When a robot's wrist is taken off, its innermost drive shaft has to part by sliding. Design the female half of that coupling.

Distances are behind the wrist's centre. The male stub has 16 involute teeth, module 0.8, with a pressure angle of 20°, 1.19 thick on the pitch circle and 14.4 over the tips, from 197 to 225. A plain nose, 10.4 across, runs on to 229. Your part is joined permanently at its rear to a steel tube of 22 outside and 12 inside, which is cut to suit your length. It turns inside a 27 mm bore, and its front must stay behind 195.

Peak torque is 19 N m, reversing, at 2,600 rpm. The fitter can't see the teeth as the wrist goes on. The aluminium arm around the shaft grows some 0.4 mm more than the steel when warm. 300 a year, running dry.

The fitter works blind and the arm grows, so the spline must find its mate easily and slide freely. A 2 mm chamfer at the mouth leads the stub in, the teeth have 0.08 of side play, and nothing stops them endways.

C45 bar is turned to the tube's own outside, 21.96, so the two line up for a butt weld. C45 hardens and can crack beside a weld, so both ends are preheated to some 250 °C and cool slowly afterwards. The spline is broached right through, which needs an open end. Behind its 24 mm the bore opens to 15.3, wider than the broach, which also gives the stub's nose room. The front bore stays at 12 as drilled and forms the tips of the inner teeth.

The flanks are lightly loaded: 19 / 0.0064 = 3 kN over 16 teeth of 22.5 × 1.2 mm, as the chamfers take some 1.5 off the 24, is 6.9 MPa, or twice that if only half of them bear. About 3.6 mm of wall remains outside the teeth. The sleeve is 40 long, which keeps the weld 16 mm from the spline.

The part in CadQuery (millimetres):

```python
"""J6 spline sleeve. z runs forward along the shaft, with the wrist's centre at z = 1210."""

import math
import cadquery as cq

EDGE = 0.5  # chamfer on turned corners
SLIP = 0.04


def polar(radius, angle):
    return radius * math.cos(math.radians(angle)), radius * math.sin(math.radians(angle))


FOREARM_LENGTH = 1210
BACKLASH = 0.07  # off each tooth

module, count = 0.8, 16
SPLINE_DEPTH, SPLINE_PLAY, MOUTH, SLEEVE_LENGTH = 24, 0.08, 2, 40
d, wall, end = 22, 5, FOREARM_LENGTH - 197 - 2
BROACH_ROOM = round(module * (count + 2.5) + 0.5, 1)


def flank(module, count, radius):
    """Half the angle, in degrees, that an involute tooth of 20 degrees spans at a radius."""
    pressure = math.radians(20)
    roll = math.acos(min(module * count / 2 * math.cos(pressure) / radius, 1))
    return math.degrees((math.pi / 2 - BACKLASH / module) / count + math.tan(pressure) - pressure - math.tan(roll) + roll)


def inner_spline(m, count):
    """The corners of the hole that takes a stub."""
    side = [(radius, flank(m, count, radius) + math.degrees(SPLINE_PLAY / 2 / radius)) for radius in (m * (count + k) / 2 for k in (-1.4, 0, 1.2, 2.5))]
    return [polar(radius, 360 * k / count + way * angle) for k in range(count) for way in (-1, 1) for radius, angle in side[::-way]]


start = end - SLEEVE_LENGTH
shoulder = end - SPLINE_DEPTH
outside = (d - SLIP) / 2
room = BROACH_ROOM / 2
bore = d / 2 - wall

profile = [
    (outside - EDGE, start),
    (outside, start + EDGE),
    (outside, end - EDGE),
    (outside - EDGE, end),
    (bore + MOUTH, end),
    (bore, end - MOUTH),
    (bore, shoulder + EDGE),
    (bore + EDGE, shoulder),
    (room, shoulder),
    (room, start + EDGE),
    (room + EDGE, start),
]

spline = cq.Workplane("XY", origin=(0, 0, start)).polyline(inner_spline(module, count)).close().extrude(SLEEVE_LENGTH)

sleeve = cq.Workplane("XZ").polyline(profile).close().revolve(360, (0, 0, 0), (0, 1, 0)).cut(spline)

result = sleeve
```
